The rotor of a peristaltic pump is a cage of ten rollers on fixed axles, and this part closes it at the top.

- **Axles:** ten, evenly spaced on a 53 mm circle. Each has a 4 mm body, whose shoulder meets this part's underside, and a 3.03 mm end that rises 2.7 mm above it and tapers over its last 0.6 mm. The ends may have no play in this part.
- **Rollers:** 14 mm across, to be covered from above.
- **Middle:** a 9.98 mm spindle comes up from below, through a hub 20 mm across that ends at the underside. The spindle itself ends 2.5 mm above the underside. An M6 screw with a 14.5 mm head clamps the stack from above.
- **Loads:** up to 40 N sideways from an axle, and 100 N in all on the spindle.
- **Room:** the nearest fixed part is 45 mm from the axis. Tubes are laid round the rollers by hand, from the side.
- **Surroundings:** wiped with water or 70% ethanol.
- **Number:** 2,000 a year.

Ten press fits have to line up with ten axles, and a laser alone doesn't cut holes that closely. Only the disc's outline is therefore laser cut, from 3 mm aluminium 6061. Its holes are drilled and reamed in one clamping on a mill, since a reamer would follow a laser's hole and leave it out of place. The disc is then anodised black. A coat of 10 µm grows by half its thickness and narrows a hole by about 0.01 mm, so the holes are reamed that much larger. The sizes below are those after anodising.

The axle holes are 3.00 mm for the 3.03 mm ends. An end grips over about 2.1 mm, so its 40 N press with 40 / (3 x 2.1) = 6 MPa. The holes are chamfered by 0.3 mm on the upper face only. Below, each shoulder is just 0.5 mm wide and needs the full ring to bear on.

The 10 mm bore slides over the spindle with 0.02 mm of play. The screw's head overlaps it by 2.2 mm all round and clamps the disc on the hub.

The rollers reach 26.5 + 7 = 33.5 mm from the axis. A diameter of 68 mm covers them by 0.5 mm and hardly gets in the way of a hand that lays in a tube.

The part in build123d (millimetres):

```python
"""Top disc."""

from math import cos, radians, sin
from build123d import *

UP = (Align.CENTER, Align.CENTER, Align.MIN)


def polar(r, angle, about=(0, 0)):
    return about[0] + r * cos(radians(angle)), about[1] + r * sin(radians(angle))


SEAT_D = 10
ROLLERS = 10
PIN_CIRCLE = 26.5
DISC_D = 68
TOP_DISC_T = 3
PIN_END = 3
PINS = [polar(PIN_CIRCLE, 360 * i / ROLLERS) for i in range(ROLLERS)]
thick = TOP_DISC_T

with BuildPart() as disc:
    Cylinder(DISC_D / 2, thick, align=UP)
    Hole(SEAT_D / 2)
    with Locations(*[(*p, thick) for p in PINS]):
        CounterSinkHole(PIN_END / 2, PIN_END / 2 + 0.3, counter_sink_angle=90)

result = disc.part
```
